This beam crosses a stacker's frame between two posts and carries half of a lengthwise overhead beam with a sheet stop on it.

- At each end it meets a 200 mm square steel plate; the plates' facing sides are 2,570 mm apart. Each plate is held by four M16 bolts, 75 mm either side of the centre and 65 mm above and below it. Their heads, 28 mm over corners, sit on the beam's side.
- At mid-length a joint under the beam loads it with 2.4 kN down and, when a sheet strikes the stop, 2.1 kN sideways.
- It should bend by less than 2 mm either way.
- Eight are needed a year.

The loads act downward and sideways, and the overhead beam hangs below the axis and twists it, so a closed section suits better than an I-beam. I take rectangular tube, 100 × 180 × 5 mm in S235, set upright and sawn to 2,570 mm. Nothing is drilled: end plates and the middle joint are welded on.

The bolt heads decide the width. Between them 122 mm is free; 100 mm leaves 11 mm each side for a socket and the weld. The height of 180 mm uses most of the 200 mm plate.

With freely supported ends, the downward load gives 1.54 kN m or 12 MPa, the sideways load 1.35 kN m or 15 MPa, at most 27 MPa together in a corner. The beam bends 0.4 mm down and 0.8 mm sideways.

CAD program (CadQuery, mm):

```python
"""Top beam, drawn on end: its length runs along z from one end at z = 0, and y is up in the frame."""

import cadquery as cq

# Sections: width, height, wall
POST = (120, 120, 6)
POST_X = 1390
POST_FACE = POST_X - POST[0] / 2
BEAM = (100, 180, 5)
JOINT_PAD_T = 25
JOINT_PLATE_T = 20
JOINT_T = JOINT_PAD_T + JOINT_PLATE_T
TOP_L = 2 * (POST_FACE - JOINT_T)


def hollow(section, length):
    """A cold-formed hollow section, EN 10219."""
    w, h, wall = section
    outer = cq.Workplane("XY").rect(w, h).extrude(length).edges("|Z").fillet(2 * wall)
    inner = (
        cq.Workplane("XY")
        .rect(w - 2 * wall, h - 2 * wall)
        .extrude(length)
        .edges("|Z")
        .fillet(wall)
    )
    return outer.cut(inner)


result = hollow(BEAM, TOP_L)
```
